The top of a prosthetic foot needs a standard male pyramid, carried by an aluminium adapter. 1,500 a year.

The datum is the crown of the dome, y to the rear, z up.

- Standard form: dome radius 24 mm, 37 mm across. The pyramid is 17 mm across flats at its top, 9.5 mm up, with four faces undercut 14°. Four M8 set screws press on the faces.
- Adapter: flat top at z −10. There is metal beneath it down to the foot spring's seat, which passes through y −4.2, z −30 and rises 15° to the rear.
- An M8 bolt holds the spring at that point. It stands square to the seat, so it leans forward as it rises, and reaches 15 mm above the seat. You may use it.

Push-off brings 147 N m forward, heel strike 61 N m back, for years. The pyramid must neither turn nor loosen in the adapter. Water and sweat get in.

The neck under the undercut faces decides the material. It is 12.8 mm across flats, with its corners turned off to 15.5 mm, which leaves a section modulus of about 320 mm³. If it took the whole push-off moment it would see at least 147,000 / 320 = 460 MPa at every step. Aluminium would crack, so the piece is 420 stainless at 32 HRC. A 2.5 mm radius blends each face into the dome, where a crack would start.

It is turned, then milled. Below the dome a flat shoulder sits on the adapter. Under that, a plug 23.9 mm square and 14 mm long is bonded into a pocket. Its flats stop it turning. It sits 3 mm forward of the axis, over the leaning bolt.

The spring's own bolt draws the shoulder down, which saves a separate screw. Its thread is tapped at 15°, and about 8.8 mm of it engages.

CAD program (OpenSCAD, mm):

```openscad
// Foot pyramid.

$fn = 96;

ANKLE_Z = 184;  // crown of the foot's dome
PITCH = 1.25;  // of the M8 thread
LEAD = 0.5;  // lead-in of bores and shaft ends
DOME_R = 24;
DOME_D = 37;
PYRAMID_FLATS = 17;
PYRAMID_D = 20;
PYRAMID_TOP = 9.5;
PYRAMID_LEAN = 14;
NECK_D = 15.5;  // over the neck's turned corners
NECK_R = 2;
NECK_Z = 0.8;
BLEND_R = 2.5;  // the blend of the neck's four faces into the dome
PLUG_W = 24;  // the square plug that keys a steel pyramid into its carrier
PLUG_R = 6.5;
PLUG_Y = -3;
PLUG_PLAY = 0.05;
ADAPTER_TOP = 174;
BLADE_T = 10;
BLADE_CENTRE = [18, 102];
BLADE_R = 46;
BLADE_SLOPE = 15;
BLADE_ARM = 35;
BLADE_BOLT = 8;
BLADE_THREAD = 17;
BLADE_BOLTS = [10, 27];
FOOT_PLUG_L = 14;

BLEND_X = PYRAMID_FLATS / 2 - (PYRAMID_TOP - NECK_Z) * tan(PYRAMID_LEAN) + BLEND_R / cos(PYRAMID_LEAN);
BLADE_OUT = BLADE_R + BLADE_T;
ARC_STEPS = 32;
eps = 0.01;

// Height of the dome at a diameter, from its crown.
function dome_z(d) = sqrt(DOME_R * DOME_R - d * d / 4) - DOME_R;

// The dome's outline between two diameters, without its first point.
function dome(d0, d1) = [
    for (k = [1:ARC_STEPS])
        let (d = d0 + (d1 - d0) * k / ARC_STEPS)
        [d / 2, dome_z(d)]
];

// A hollow around a centre, from the leaning face down to the horizontal.
function hollow(x, z, r) = [
    for (k = [0:ARC_STEPS])
        let (a = 180 - PYRAMID_LEAN + (90 + PYRAMID_LEAN) * k / ARC_STEPS)
        [x + r * cos(a), z + r * sin(a)]
];

// A blind thread into the face at z = 0, with its core hole two pitches deeper and the drill's point beyond.
module tapped(d, depth, pitch, point = 140) {
    core = d - pitch;
    core_depth = depth + 2 * pitch;
    rotate_extrude()
        polygon([
            [0, 0],
            [d / 2, 0],
            [d / 2, -depth],
            [core / 2, -depth],
            [core / 2, -core_depth],
            [0, -core_depth - core / 2 / tan(point / 2)]
        ]);
}

// The standard male pyramid on its dome, turned in one with the skirt down to the seat. Its neck has the corners between the four faces turned off.
module pyramid(seat) {
    neck_d = NECK_D + 2 * NECK_R;
    difference() {
        rotate_extrude()
            polygon(concat(
                [[0, PYRAMID_TOP], [PYRAMID_D / 2 - LEAD, PYRAMID_TOP], [PYRAMID_D / 2, PYRAMID_TOP - LEAD]],
                hollow(neck_d / 2, dome_z(neck_d) + NECK_R, NECK_R),
                dome(neck_d, DOME_D),
                [[DOME_D / 2, seat], [0, seat]]
            ));
        for (angle = [0:90:270])
            rotate([0, 0, angle])
                rotate([90, 0, 0])
                    linear_extrude(2 * PYRAMID_D, center = true)
                        polygon(concat(
                            [[PYRAMID_FLATS / 2 + eps * tan(PYRAMID_LEAN), PYRAMID_TOP + eps]],
                            hollow(BLEND_X, NECK_Z, BLEND_R),
                            [[PYRAMID_D, NECK_Z - BLEND_R], [PYRAMID_D, PYRAMID_TOP + eps]]
                        ));
    }
}

// A steel pyramid's plug, under its shoulder at the seat, with its lower edge chamfered.
module plug(seat, length) {
    r = PLUG_R - PLUG_PLAY;
    corner = PLUG_W / 2 - PLUG_R;
    hull()
        for (x = [-corner, corner], y = [-corner, corner])
            translate([x, PLUG_Y + y, seat - length]) {
                cylinder(h = LEAD, r1 = r - LEAD, r2 = r);
                translate([0, 0, LEAD])
                    cylinder(h = length - LEAD + eps, r = r);
            }
}

// A pyramid whose plug is bonded into a pocket, and drawn onto its shoulder by a bolt from below.
module plugged_pyramid(seat, length) {
    pyramid(seat);
    plug(seat, length);
}

difference() {
    plugged_pyramid(ADAPTER_TOP - ANKLE_Z, FOOT_PLUG_L);
    translate([0, BLADE_CENTRE[0], BLADE_CENTRE[1] - ANKLE_Z])
        rotate([BLADE_SLOPE, 0, 0])
            translate([0, BLADE_BOLTS[1] - BLADE_ARM, BLADE_OUT])
                rotate([180, 0, 0])
                    tapped(BLADE_BOLT, BLADE_THREAD, PITCH);
}
```
